- Top of a couch's scissor lift; carries the slides that move the patient sideways.
- Datum: turntable axis x = 0, middle y = 0.
- Below: two steel tracks, middles at y = ±154, M10 threads at x = 480, 680, 940, 1,330. Bellows 960 × 410 from x = 425. Three rest posts.
- Above: two risers, 190 × 80, centred at x = 590 and 1,270, M8 bolts at ±85 and ±28 from their centres. Their feet must share one plane.
- Gearmotor at x = 960: M5 threads at ±28 each way; a 50 mm clutch hangs 30 below its foot.
- Stop block: M12 at x = 1,100, y = 0. Cable bushing 25 at x = 706, y = −22.
- Skirt: M5 at x = 760, 1,160, y = ±188. Lid: M4 at x = 1,090, 1,370, y = ±188.
- Worst load on one riser: 3.7 kN down and 810 N m of roll.
- 15 a year.

Everything here bolts to one level, so the part is a single plate: S235, 960 × 410 × 15 mm, cut, faced, drilled and painted. It covers the bellows exactly.

The load comes down in the middle and leaves through tracks 308 mm apart. 3.7 kN makes 285 N m of bending, and the full roll on the same riser adds 405. Over the riser's 190 mm, with 14 mm of plate left, that is 690,000/6,207 = 111 MPa, under half of yield.

The two riser seats are milled 1 mm deep in one set-up, because cut plate is not flat enough for guides. Each pocket is 3 mm larger than its riser all round, so the cutter's corner radius doesn't touch the riser. Four 7 mm holes hold the plate down meanwhile.

The M10 track screws are countersunk from above. A 52 mm hole lets the clutch hang through. Risers, skirt and lid have threads in the plate; motor and stop block are screwed from below.

CAD program (build123d, mm):

```python
"""Platform."""

import math
from build123d import *

AXIS_Z = 1190  # only for the arm's holes in TOOLING


def sin(degrees):
    return math.sin(math.radians(degrees))


def cos(degrees):
    return math.cos(math.radians(degrees))


def ring(radius, count, start=0, centre=(0, 0)):
    return [(centre[0] + radius * cos(start + 360 * k / count), centre[1] + radius * sin(start + 360 * k / count)) for k in range(count)]


def grid(xs, ys):
    return [(x, y) for x in xs for y in ys]


def pair(size, centre=0):
    return (centre - size, centre + size)


def boss(d, start, end, points=((0, 0),), plane=Plane.XY, mode=Mode.ADD):
    """Round bosses square to a plane, between two offsets from it."""
    add([Solid.make_cylinder(d / 2, end - start, Plane(plane.from_local_coords((*p, start)), plane.x_dir, plane.z_dir)) for p in points], mode=mode)


def bore(d, start, end, points=((0, 0),), plane=Plane.XY):
    boss(d, start, end, points, plane, Mode.SUBTRACT)


def outline(corners, radius=0):
    with BuildSketch(mode=Mode.PRIVATE) as shape:
        area = sum(a[0] * b[1] - b[0] * a[1] for a, b in zip(corners, corners[1:] + corners[:1]))
        Polygon(*(corners if area > 0 else corners[::-1]), align=None)
        if radius:
            fillet(shape.vertices(), radius)
    return shape.sketch


def box(x0, x1, y0, y1):
    return [(x0, y0), (x1, y0), (x1, y1), (x0, y1)]


def plate(corners, thickness, radius=0):
    add(Solid.extrude(outline(corners, radius).face(), (0, 0, thickness)))


def window(corners, radius, z0=-1, z1=100):
    add(Solid.extrude(Pos(0, 0, z0) * outline(corners, radius).face(), (0, 0, z1 - z0)), mode=Mode.SUBTRACT)


CLEAR = {3: 3.4, 4: 4.5, 5: 5.5, 6: 6.6, 8: 9, 10: 11, 12: 13.5, 16: 17.5, 20: 22, 24: 26}
SUNK_HEAD = {3: 6.72, 4: 8.96, 5: 11.2, 6: 13.44, 8: 17.92, 10: 22.4, 12: 26.88, 16: 33.6}
TOOLING_D = 7  # holes that hold these plates down for facing
TOOLING = {"ring seat": grid(pair(190), pair(335)), "turntable": ring(520, 4, 22.5), "stand": grid(pair(450), (-600, 250)), "drum inside": ring(110, 4), "drum outside": ring(195, 4),
           "arm": grid(pair(180), pair(250, AXIS_Z)), "neck inside": ring(145, 4, 45), "neck outside": grid(pair(228), pair(30)), "head": grid(pair(200), pair(100)), "platform": grid((560, 1240), pair(110))}


def countersink(size, top, bottom, points, plane=Plane.XY):
    """Holes for ISO 10642 screws whose heads lie flush with the offset top."""
    way, r = math.copysign(1, bottom - top), SUNK_HEAD[size] / 2
    bore(CLEAR[size], min(top, bottom), max(top, bottom), points, plane)
    add([Solid.make_cone(r, size / 2, r - size / 2, Plane(plane.from_local_coords((x, y, top)), z_dir=plane.z_dir * way)) for x, y in points], mode=Mode.SUBTRACT)


GROMMET_D = 25


def worm_holes(size):
    return grid(pair(size["square"] / 2), pair(size["square"] / 2))


def shifted(points, x, y):
    return [(x + u, y + v) for u, v in points]


SMALL_DRIVE = dict(box=72, depth=55, square=56, screw=5, motor=52, length=150, shaft=14, sensor=30)
PLATFORM_T = 15
LINK_T = 20
TRACK_Y = 144
TRACK_BOLTS_X, TRACK_DOWELS_X = (480, 680, 940, 1330), (740, 800)  # the dowels are for the lift's lower tracks; this plate has none
TRACK_BOLTS, TRACK_DOWELS = (grid(xs, pair(TRACK_Y + LINK_T / 2)) for xs in (TRACK_BOLTS_X, TRACK_DOWELS_X))
BELLOWS_X = (425, 1385)
BELLOWS_HALF = 205
RISER_SEAT = 1
RISER_WIDTH = 80
RISER_BOLTS = grid(pair(85), pair(28))
RISERS_X = (590, 1270)
RISER_HALF = 95
PLATFORM_BOLTS = [p for x in RISERS_X for p in shifted(RISER_BOLTS, x, 0)]
CROSS_DRIVE_X = 960
SLIDE_DRIVE = {**SMALL_DRIVE, "clutch": 50}
RISER_SEATS, RISER_SEAT_R = [box(*pair(RISER_HALF + 3, x), *pair(RISER_WIDTH / 2 + 3)) for x in RISERS_X], 6.5
STOP_X = 1100
SKIRT_BLOCKS = grid((760, 1160), pair(188))
PLATFORM_CABLE = [(706, -22)]
LID_POSTS = grid((1090, 1370), pair(188))

with BuildPart() as deck:
    plate(box(*BELLOWS_X, *pair(BELLOWS_HALF)), PLATFORM_T, 10)
    countersink(10, PLATFORM_T, 0, TRACK_BOLTS)
    for seat in RISER_SEATS:
        window(seat, RISER_SEAT_R, PLATFORM_T - RISER_SEAT)
    bore(8, 0, PLATFORM_T, PLATFORM_BOLTS)
    bore(TOOLING_D, 0, PLATFORM_T, TOOLING["platform"])
    bore(SLIDE_DRIVE["clutch"] + 2, 0, PLATFORM_T, [(CROSS_DRIVE_X, 0)])
    bore(CLEAR[5], 0, PLATFORM_T, shifted(worm_holes(SMALL_DRIVE), CROSS_DRIVE_X, 0))
    bore(5, 0, PLATFORM_T, SKIRT_BLOCKS)
    bore(4, 0, PLATFORM_T, LID_POSTS)
    bore(CLEAR[12], 0, PLATFORM_T, [(STOP_X, 0)])
    bore(GROMMET_D, 0, PLATFORM_T, PLATFORM_CABLE)

result = deck.part
```
